A microscope focuses by raising its stage. This is the fixed, upright slideway. Datum: optical axis x = y = 0, y to the back, z above the bench.

- Stand: four pads at y 79, M4 threads at x ±9, z 65 and 151, in a recess of 50.5 x 100.5 mm
- Carriage: face at y 70; 60° dovetail tongue, 30 mm wide at its root, 4.3 mm deep, z 71.5 to 135; it moves 12 mm down and 9 mm up and must stay inside the guide
- Gib: 3 mm wide, left of the tongue, pressed by M2.5 screws at z 76, 102 and 128
- Rack on the tongue: passes through to the back at x -12.3 to -4.8, z 105 to 134; this part must stop it at both ends of the travel
- Gear axle: M4 screw at x 6, z 117 draws it against the back face
- Loads: 35 N down at the optical axis; 124 N from the drive at a stop, to which the 35 N add at the lower one
- 2,000 a year, greased

The stage hangs well in front of its slideway. With the load at the optical axis, the ends of the tongue press with about 35 x 70 / (2/3 x 63.5) = 58 N, so the guide needs length and straightness more than strength.

I mill it from 6061 aluminium and hard anodise it against wear. It is 100 mm tall, so the tongue stays inside over the whole 21 mm. The channel is 33 mm wide at its mouth: 30 for the tongue and 3 for the gib, whose screws have their threads in the left wall.

The channel is 4.5 mm deep and leaves a 4.5 mm web. All M4 heads are countersunk in it, because the tongue passes 0.2 mm above.

A 50 mm slot in the web stops the 29 mm rack after 21 mm. It clears the rack by 1.75 mm on each side, more than its 1.6 mm corner radius, so flat meets flat. At the lower end 124 + 35 = 159 N gives 159 / (7.5 x 4.5) = 4.7 MPa.

The model, in CadQuery:

```python
"""Focus guide."""

from math import radians, tan
import cadquery as cq

GIB = 3
CLEAR = {2: 2.4, 2.5: 2.9, 3: 3.4, 4: 4.5}
DOVETAIL = 60
MODULE = 0.5
GUIDE_X, GUIDE_Y, GUIDE_BACK, GUIDE_Z = 25, 70, 79, (58, 158)
GUIDE_SCREWS = [(x, z) for x in (-9, 9) for z in (65, 151)]
WAY_X, WAY_Y, FOCUS_GIB_SCREWS = 15, 74.5, (76, 102, 128)  # greased dovetail with a gib
FOCUS_RANGE = (-12, 9)
FOCUS_Z = 102
WORM_MODULE, WORM_D, WHEEL_TEETH, PINION_TEETH, WHEEL_X = 1, 12, 18, 45, 6
WHEEL_Z = FOCUS_Z + (WORM_D + WORM_MODULE * WHEEL_TEETH) / 2
RACK_X = WHEEL_X - MODULE * PINION_TEETH / 2
RACK_HALF = 14.5
RACK_Z = WHEEL_Z + 2.5


def countersunk(body, d):
    """For an ISO 10642 head, 0.1 below the face."""
    return body.cskHole(CLEAR[d], 2 * (1.12 * d + 0.1), 90)


def dovetail(half, depth):
    """Corners of a dovetail that widens from its root at v = 0 to v = depth."""
    wide = half + depth / tan(radians(DOVETAIL))
    return [(-half, 0), (half, 0), (wide, depth), (-wide, depth)]


def gibbed(half, depth):
    """Corners of a dovetail's channel, with room for a gib on the left."""
    return [(u - GIB / 2, v) for u, v in dovetail(half + GIB / 2, depth)]


def gib_seat(half, depth):
    """The floor of the dimples, on which a gib's screws bear."""
    return -half - depth / 2 / tan(radians(DOVETAIL)) - GIB + 1.1


FOCUS_GIB = [((GUIDE_Y + WAY_Y) / 2, z) for z in FOCUS_GIB_SCREWS]

way = (
    cq.Workplane("XY", origin=(0, GUIDE_Y, GUIDE_Z[0]))
    .polyline(gibbed(WAY_X, WAY_Y - GUIDE_Y))
    .close()
    .extrude(100)
)
low, high = RACK_Z - RACK_HALF + FOCUS_RANGE[0], RACK_Z + RACK_HALF + FOCUS_RANGE[1]
window = (
    cq.Workplane("XZ", origin=(RACK_X - 3.25, GUIDE_BACK, (low + high) / 2))
    .rect(11, high - low)
    .extrude(6)
    .edges("|Y")
    .fillet(1.6)
)
gib_screws = (
    cq.Workplane("YZ", origin=(gib_seat(WAY_X, WAY_Y - GUIDE_Y), 0, 0))
    .pushPoints(FOCUS_GIB)
    .circle(2.5 / 2)
    .extrude(-8)
)

part = (
    cq.Workplane("XY", origin=(0, GUIDE_Y, GUIDE_Z[0]))
    .box(2 * GUIDE_X, GUIDE_BACK - GUIDE_Y, GUIDE_Z[1] - GUIDE_Z[0], centered=(True, False, False))
    .edges("|Y")
    .fillet(1.5)
    .cut(way)
    .cut(window)
    .cut(gib_screws)
)
screws = part.copyWorkplane(cq.Workplane("XZ", origin=(0, WAY_Y, 0))).pushPoints([*GUIDE_SCREWS, (WHEEL_X, WHEEL_Z)])

result = countersunk(screws, 4)
```
